- Connection plate on top of a robot's outer arm, where customers plug in tools.
- Datum: elbow axis, x along the arm. Two brackets carry it, with M4 nuts at x 3 and 157, ±21.5 mm.
- The arm's cover bears on it and is screwed down at x -14 and 170, ±22. Its opening is a slot 48 mm wide, with end centres at x 25 and 128.
- To be reached through that opening: an M32 conduit fitting 45 mm across, an M7 button, two M14 and one M12 air unions, and a 15-pin D-sub socket set from behind. An M4 earth stud sits under the cover.
- Four screws of a motor plate far below, at x 55.9 and 81.9, ±26.5, need a hex key from above.
- Loads: conduit pull and plugging by hand. 3,000 a year.

All connections sit on one flat sheet, so they can be fitted and wired on the bench. It measures 198 x 64 mm, enough to reach past the cover's screws at both ends.

The conduit takes the rear end of the slot, at x 25, because its 45 mm fitting fills the width there. The button follows at 60, the air unions at 82 and 98, and the socket at 122, which leaves room for its plug's hood. A narrow slot across the socket's cut-out takes its two jack posts.

Four 5 mm holes line up with the motor plate's screws below, so that a belt can be tensioned with this plate in place.

I choose 2 mm galvanised steel. It holds pressed-in nuts for the cover, stays flat when a plug is pushed home, and its bare zinc lets the earth stud make contact without scraping paint. Every feature is a cut-out, so the laser makes the whole part.

The model, in CadQuery:

```python
"""User plate."""

import math
import cadquery as cq

CLEARANCE = {3: 3.4, 4: 4.5, 5: 5.5, 6: 6.6, 8: 9, 10: 11}  # ISO 273 medium
CLINCH_HOLE = 5.4


def grid(xs, ys):
    return [(x, y) for x in xs for y in ys]


def both(size, about=0):
    return (about - size, about + size)


ARM2_LENGTH = 275
BOARD_HOLE = 3.2
DSUB15 = {"screws": 33.3, "cut_out": (28.8, 11.4)}
HOOD_SLOT = (25, 128, 48)
HOOD_SCREWS = grid((-14, 170), both(22))
BELT_PITCH = 3
ROLL_BELT_1 = {"small": 20, "large": 75, "length": 390}
ROLL_BELT_2 = {"small": 20, "large": 80, "length": 330}


def belt_centres(belt):
    straight = belt["length"] - (belt["small"] + belt["large"]) * BELT_PITCH / 2
    step = (belt["large"] - belt["small"]) * BELT_PITCH / math.pi
    return round((straight + math.sqrt(straight ** 2 - 2 * step ** 2)) / 4, 1)


IDLER_X = ARM2_LENGTH - belt_centres(ROLL_BELT_2)
ROLL_MOTOR_X = IDLER_X - belt_centres(ROLL_BELT_1)
PLATE_SLOT_X = 13
LOW_DECK_Y = 26.5
LOW_POSTS = grid(both(PLATE_SLOT_X, ROLL_MOTOR_X), both(LOW_DECK_Y))
SIDE_X = 80
SIDE_TABS = (-77, 0, 77)
USER_T = 2
USER_SPAN = (-21, 177)
USER_HALF = 32
USER_NUT_Y = 21.5
USER_SCREWS = grid((SIDE_X + SIDE_TABS[0], SIDE_X + SIDE_TABS[-1]), both(USER_NUT_Y))
CONDUIT_X, BUTTON_X, HAND_SOCKET_X, ARM_EARTH_AT, DRIVER_HOLE = HOOD_SLOT[0], 60, 122, (-12, 0), 5
ARM_PORTS = [(6, (82, -12)), (6, (82, 12)), (4, (98, 0))]
FITTING_THREAD = 32
PORT_THREAD = {6: 14, 4: 12}


def round_holes(d, spots):
    return cq.Workplane("XY").pushPoints(spots).circle(d / 2).extrude(USER_T)


plate = (
    cq.Workplane("XY")
    .box(USER_SPAN[1] - USER_SPAN[0], 2 * USER_HALF, USER_T, centered=(True, True, False))
    .edges("|Z")
    .fillet(4)
    .translate((sum(USER_SPAN) / 2, 0, 0))
)

for d, spots in ((FITTING_THREAD + 0.3, [(CONDUIT_X, 0)]), (7.2, [(BUTTON_X, 0)]), (CLINCH_HOLE, HOOD_SCREWS), (CLEARANCE[4], [ARM_EARTH_AT]), (CLEARANCE[4] + 0.5, USER_SCREWS),
                 *((PORT_THREAD[tube] + 0.2, [spot]) for tube, spot in ARM_PORTS)):
    plate = plate.cut(round_holes(d, spots))

socket_window = (
    cq.Workplane("XY")
    .box(*DSUB15["cut_out"][::-1], USER_T, centered=(True, True, False))
    .edges("|Z")
    .fillet(2)
    .translate((HAND_SOCKET_X, 0, 0))
)
jack_slot = (
    cq.Workplane("XY")
    .center(HAND_SOCKET_X, 0)
    .slot2D(DSUB15["screws"] + BOARD_HOLE, BOARD_HOLE, 90)
    .extrude(USER_T)
)
plate = plate.cut(socket_window).cut(jack_slot)
plate = plate.cut(round_holes(DRIVER_HOLE, LOW_POSTS))  # a long hex key reaches the roll motor's plate through these

result = plate
```
